In a shelf-carrying robot, an upright wall joins the floor plate to a castor deck and a cross bulkhead. Measure u forward from the bulkhead's front face and v up from the floor plate. The deck, 10 mm thick, enters with 30 mm tabs at u 85 and 215, its underside at v 81. A bearing pad 76 wide and 10 high passes through at u 96 and brings about 2 kN down. The castor under the deck pushes up with as much as 2.7 kN at u 267. Cables cross between u 15 and 47, v 20 and 66; ahead of them the wall must keep castor dirt from a circuit board. A hoist shackle with a 14 mm pin hooks in at u 305, v 115, for a quarter of 200 kg, or half when two slings go slack. The same wall stands left and right, with the circuit board beside the left one. M4 screws enter the side at u 212, v 55, on the right only, and the top edge at u 265, v 95. The hall is dry. 600 a year.

Everything here lies in one plane, so I cut it from 8 mm S355 plate by laser, and the weld seams do the joining. The plate is 350 mm long and 95 high, and reaches 132 at the hoist eye. Two tabs locate it in the floor plate; two notches open at the top take the deck's tabs, and a low notch straddles the bearing pad.

Away from the cable window, the weakest section is where a deck notch stands above the pad's notch: 71 mm of height remain. If the cheek alone carried the castor, the stress at the notch's rear edge, u 70, would be 2,700 x 197 / (8 x 71² / 6) = 79 MPa, which S355 bears easily.

The single window has 12 mm corners so that rubber trim follows it. The hoist eye is a 17 mm radius round a 16 mm hole. Half the robot's weight, 981 N, gives 7 MPa beside it. The 8 mm thickness also leaves room for an M4 thread, 10 deep, in the top edge.

On the left no screw fills the M4 hole in the side, so the wall as drawn leaves a 4 mm opening for castor dirt toward the circuit board. An M4 grub screw, 6 long, must close it there.

The part in OpenSCAD (millimetres):

```openscad
/*
Front cheek. Closed between the castor's well and the control board, once the M4 hole in its side is filled.

x runs rearward and y up, from an origin outside the part: x = -105 - u, y = v + 25. z runs through the thickness.
*/

$fn = 96;
eps = 0.01;

PITCH = 0.7;  // M4, ISO 261 coarse
WELD_GAP = 0.1;
TAB_L = 30;  // tabs and slots locate the plates of the tub for welding
TAB_H = 4;
CONE_PITCH = 540;  // a square, so that a shelf is picked up from any side
TUB_LOW = 20;
BASE_T = 5;
FLOOR = TUB_LOW + BASE_T;
BULKHEAD_X = -105;
FRAME_TOP = 120;
CLIP_SCREW = 18;
CHEEK_CLIP = [-335, 80];
BRIDGE_X = -370;
BRIDGE_TAP = 10;
CHEEK_T = 8;
CHEEK_END = 455;
CHEEK_WINDOW_Z = 68;
CHEEK_WINDOW_H = 46;
CHEEK_WINDOW_R = 12;
CABLE_WINDOW = [-152, -120];
CHEEK_TABS = [-420, -135];  // tabs in the base
CHEEK_NOTCHES = [-320, -190];  // notches for the decks
LUG_X = -410;  // lug for the shackle of a hoist
LUG_Z = 140;
LUG_R = 17;
LUG_HOLE = 16;
DECK_Z = 106;
LEVER_L = 72;
LEVER_DOWN = 17;
SHAFT_X = -CONE_PITCH / 2 + LEVER_L * cos(LEVER_DOWN);
BLOCK_W = 76;
BLOCK_PAD_T = 10;
BLOCK_FOOT = FLOOR + BLOCK_PAD_T;

module barrel(d, low, high) {
    translate([0, 0, low])
        cylinder(d = d, h = high - low);
}

module window(size, at, r = 6) {
    translate(at)
        offset(r)
            square([size[0] - 2 * r, size[1] - 2 * r], center = true);
}

module span(x0, x1, y0, y1) {
    translate([x0, y0])
        square([x1 - x0, y1 - y0]);
}

function pilot_depth(depth) = depth + 3 * PITCH;

// Blind tapped hole; z points out of the mouth.
module tapped(m, depth) {
    barrel(m, -depth, eps);
    barrel(m - PITCH, -pilot_depth(depth), 0);
}

// An upright plate stands in the base by its tabs, and carries the decks' tabs in its notches.
module tabs(places) {
    for (x = places)
        span(x - TAB_L / 2, x + TAB_L / 2, FLOOR - TAB_H, FLOOR);
}

module notches(places) {
    for (x = places)
        span(x - TAB_L / 2 - WELD_GAP, x + TAB_L / 2 + WELD_GAP, DECK_Z, FRAME_TOP + eps);
}

module cheek_window(x0, x1) {
    window([x1 - x0, CHEEK_WINDOW_H], [(x0 + x1) / 2, CHEEK_WINDOW_Z], CHEEK_WINDOW_R);
}

module lifting_lug(x) {
    span(x - LUG_R, x + LUG_R, FRAME_TOP, LUG_Z);
    translate([x, LUG_Z])
        circle(LUG_R);
}

module pad_notch(x) {
    span(x - BLOCK_W / 2 - WELD_GAP, x + BLOCK_W / 2 + WELD_GAP, FLOOR - eps, BLOCK_FOOT + WELD_GAP);
}

module profile() {
    difference() {
        union() {
            span(-CHEEK_END, BULKHEAD_X, FLOOR, FRAME_TOP);
            tabs(CHEEK_TABS);
            lifting_lug(LUG_X);
        }
        cheek_window(CABLE_WINDOW[0], CABLE_WINDOW[1]);
        notches(CHEEK_NOTCHES);
        pad_notch(SHAFT_X);
        translate([LUG_X, LUG_Z])
            circle(d = LUG_HOLE);
        translate([CHEEK_CLIP[0] + CLIP_SCREW, CHEEK_CLIP[1]])
            circle(d = 4);
    }
}

module cheek() {
    difference() {
        linear_extrude(CHEEK_T)
            profile();
        translate([BRIDGE_X, FRAME_TOP, CHEEK_T / 2])
            rotate([-90, 0, 0])
                tapped(4, BRIDGE_TAP);
    }
}

cheek();
```
